The robot's cable hose ends in a plate above the elbow motor. Two supports, one on each side of the motor, hold that plate. I want the same part on both sides.

Datum: the hose's axis, on the chassis bosses.

- Bosses: M4 threads 32 mm fore and aft, 56 mm out.
- Plate: underside 165.3 mm up, M4 holes 33 mm fore and aft, 37 mm out. The hose's locknut turns below it and needs 72 mm clear.
- The motor reaches 30 mm out. A cross brace between the supports, with a panel's legs outside it, meets them 47 mm out, with M4 holes 25 mm ahead, 125.5 and 138.5 mm up.
- The cover's wall is 58 mm out near the top.

One support also carries a 64 x 42 mm board outside, with holes on 56 x 34 mm; its leads must pass inward. Allow 30 N sideways at the hose as the arm accelerates. Two per robot, 1,200 a year.

The bosses lie further out than the plate's holes, so the natural shape is a Z: a toe folded outward, an upright web, and a lip folded inward. It is laser-cut and bent from 2.66 mm DC01, and zinc plated.

The web's inner face stands 47 mm out, against those legs. A flat web would sway sideways, so both its edges are folded outward, 10 mm deep overall. Where the web is whole, that raises its second moment from about 125 to 1,140 mm⁴, and it still clears the cover. These flanges start 7 mm up, clear of the toe's bend.

The lip is cut away on a 36 mm radius for the locknut, and takes two pressed nuts, because no spanner reaches under the plate.

The web has two windows: leads pass through the upper one, and the board's holes lie round the lower one. The brace's holes are there both fore and aft, so a stand turned round fits the other side. The toe's holes lie close to the bend and are drilled after it.

The model, in build123d:

```python
"""Conduit stand."""

import math
from typing import NamedTuple
from build123d import *

PITCH = {3: 0.5, 4: 0.7, 5: 0.8, 6: 1.0, 8: 1.25, 10: 1.5}
CLEAR = {3: 3.4, 4: 4.5, 5: 5.5, 6: 6.6, 8: 9, 10: 11}
SHEET, SHEET_BEND = 1.52, 2  # 16 gauge, and its inside bend radius


def tan(degrees):
    return math.tan(math.radians(degrees))


def corners_of(dx, dy, x=0, y=0):
    return [(x + i * dx, y + j * dy) for i, j in ((1, 1), (-1, 1), (-1, -1), (1, -1))]


def above(z, x=0):
    return Plane((x, 0, z), (1, 0, 0), (0, 0, 1))


def outline(points):
    """A face through corners (x, y) or (x, y, radius)."""
    face = Face(Wire.make_polygon([p[:2] for p in points]))
    for x, y, r in (p for p in points if len(p) > 2):
        face = face.fillet_2d(r, [face.vertices().sort_by_distance((x, y, 0))[0]])
    return face if face.normal_at().Z > 0 else -face


def box_outline(length, width, r, x=0, y=0):
    return outline([(*p, r) for p in corners_of(length / 2, width / 2, x, y)])


def disc(d, x=0, y=0):
    return Face(Wire.make_circle(d / 2, Plane((x, y, 0))))


def prism(face, z0, z1, taper=0, mode=Mode.ADD):
    """Extrudes a face from z0 to z1; a positive taper narrows it on the way."""
    start = face.moved(Pos(0, 0, z0))
    start = start if z1 > z0 else -start
    if taper:
        end = Face(face.outer_wire().offset_2d(-abs(z1 - z0) * tan(taper))).moved(Pos(0, 0, z1))
        loft([start, end if z1 > z0 else -end], ruled=True, mode=mode)
    else:
        extrude(start, abs(z1 - z0), mode=mode)


class Holes(NamedTuple):
    """Holes that go into a face. kind: "drill", "tap" or "ream". sink: a counterbore's diameter and depth."""
    face: Plane
    places: list
    d: float
    depth: float
    kind: str = "drill"
    blind: bool = False
    sink: tuple = (0, 0)

    @property
    def drill_d(self):
        return round(self.d - PITCH[self.d], 1) if self.kind == "tap" else round(self.d - 0.2, 1) if self.kind == "ream" else self.d

    @property
    def drill_depth(self):
        return self.depth + self.blind * (3 * PITCH[self.d] if self.kind == "tap" else 1.5 if self.kind == "ream" else 0)

    def seats(self, out=0):
        """Where a screw's head bears, so far out from the face or the counterbore's floor."""
        return [self.face.location * Pos(x, y, out - self.sink[1]) for x, y in self.places]

    def threads(self):
        return [{"male": False, "d": self.d, "pitch": PITCH[self.d], "from": at.position, "to": (at * Pos(0, 0, -self.depth)).position} for at in self.seats()]


def drill(*patterns):
    for h in patterns:
        r, core = h.d / 2, h.drill_d / 2
        mouth = [(h.sink[0] / 2, 0), (h.sink[0] / 2, -h.sink[1]), (r, -h.sink[1])] if h.sink[0] else [(r, 0)]
        pilot = [(core, -h.depth), (core, -h.drill_depth)] if h.blind and core < r else []
        shape = [(0, 0), *mouth, (r, -h.depth), *pilot, (0, -h.drill_depth - h.blind * core / tan(59))]
        cutter = Solid.revolve(Plane.XZ * outline(shape), 360, Axis.Z)
        with Locations(*(h.face.location * Pos(x, y) for x, y in h.places)):
            add(cutter, mode=Mode.SUBTRACT)


def bent_strip(points, radius, sheet=SHEET):
    """The section of a bent sheet: the points follow one of its faces, and the metal lies to their left."""
    ways = [(Vector(b) - Vector(a)).normalized() for a, b in zip(points, points[1:])]
    left = [Vector(-w.Y, w.X) for w in ways]
    near, far = [points[0]], [tuple(Vector(points[0]) + left[0] * sheet)[:2]]
    for k, p in enumerate(points[1:-1]):
        turns_left = ways[k].cross(ways[k + 1]).Z > 0
        shift = (left[k] + left[k + 1]) * (sheet / (1 + left[k].dot(left[k + 1])))
        near.append((*p, radius + sheet * turns_left))
        far.append((p[0] + shift.X, p[1] + shift.Y, radius + sheet * (not turns_left)))
    return outline([*near, points[-1], tuple(Vector(points[-1]) + left[-1] * sheet)[:2], *reversed(far)])


STANDOFF_D = 4.2
LOCKNUT_ROOM = 72
PLATE_BOLTS = corners_of(33, 37)
ELBOW_DECK_Z = 46
CONDUIT_X = 33
STAND_BOLTS = corners_of(32, 56, CONDUIT_X)
ARM_FITTING_Z = 214
CONDUIT_SHEET = 2.66
STAND_TOP_Z = ARM_FITTING_Z - CONDUIT_SHEET
STAND_SHEET, STAND_WIDTH, STAND_Y, STAND_TOE, STAND_LIP = 2.66, 80, 47, 66, 30
STAND_FLANGE, STAND_FLANGE_Z = 10, (7, 154)  # its depth, and where it begins and ends
STAND_HEIGHT = STAND_TOP_Z - ELBOW_DECK_Z
STAND_WEB = Plane((0, STAND_Y + STAND_SHEET, 0), (-1, 0, 0), (0, 1, 0))  # its y is the height
BRAKE_BOARD_Z = 45
BRAKE_BOARD_BOLTS = corners_of(28, 17)
STAND_WINDOWS = [box_outline(44, 44, 8, y=45), box_outline(56, 38, 8, y=98)]
CLINCH_D = 5.4
STAND_TOE_HOLES = Holes(above(STAND_SHEET), [(x - CONDUIT_X, y) for x, y in STAND_BOLTS[:2]], CLEAR[4], STAND_SHEET)
BRIDGE_Z = 178
BRIDGE_BOLT_X = 25
BRIDGE_BOLTS = corners_of(BRIDGE_BOLT_X, 6.5, y=BRIDGE_Z - ELBOW_DECK_Z)  # both stands are the same piece, and each uses its forward pair

t, edge = STAND_SHEET, STAND_WIDTH / 2 + SHEET_BEND + STAND_SHEET
with BuildPart() as stand:
    section = bent_strip([(STAND_LIP, STAND_HEIGHT - t), (STAND_Y, STAND_HEIGHT - t), (STAND_Y, 0), (STAND_TOE, 0)], SHEET_BEND, t)
    extrude(Plane.YZ * section, STAND_WIDTH / 2, both=True)
    prism(bent_strip([(-edge, STAND_Y + STAND_FLANGE), (-edge, STAND_Y), (edge, STAND_Y), (edge, STAND_Y + STAND_FLANGE)], SHEET_BEND, t), *STAND_FLANGE_Z)
    prism(disc(LOCKNUT_ROOM), STAND_HEIGHT - 5, STAND_HEIGHT, mode=Mode.SUBTRACT)
    for window in STAND_WINDOWS:
        extrude(STAND_WEB * window, -t, mode=Mode.SUBTRACT)
    drill(Holes(above(STAND_HEIGHT), PLATE_BOLTS[:2], CLINCH_D, t), STAND_TOE_HOLES,
          Holes(STAND_WEB, [(x, BRAKE_BOARD_Z + z) for x, z in BRAKE_BOARD_BOLTS], STANDOFF_D, t), Holes(STAND_WEB, BRIDGE_BOLTS, CLEAR[4], t))

result = stand.part
```
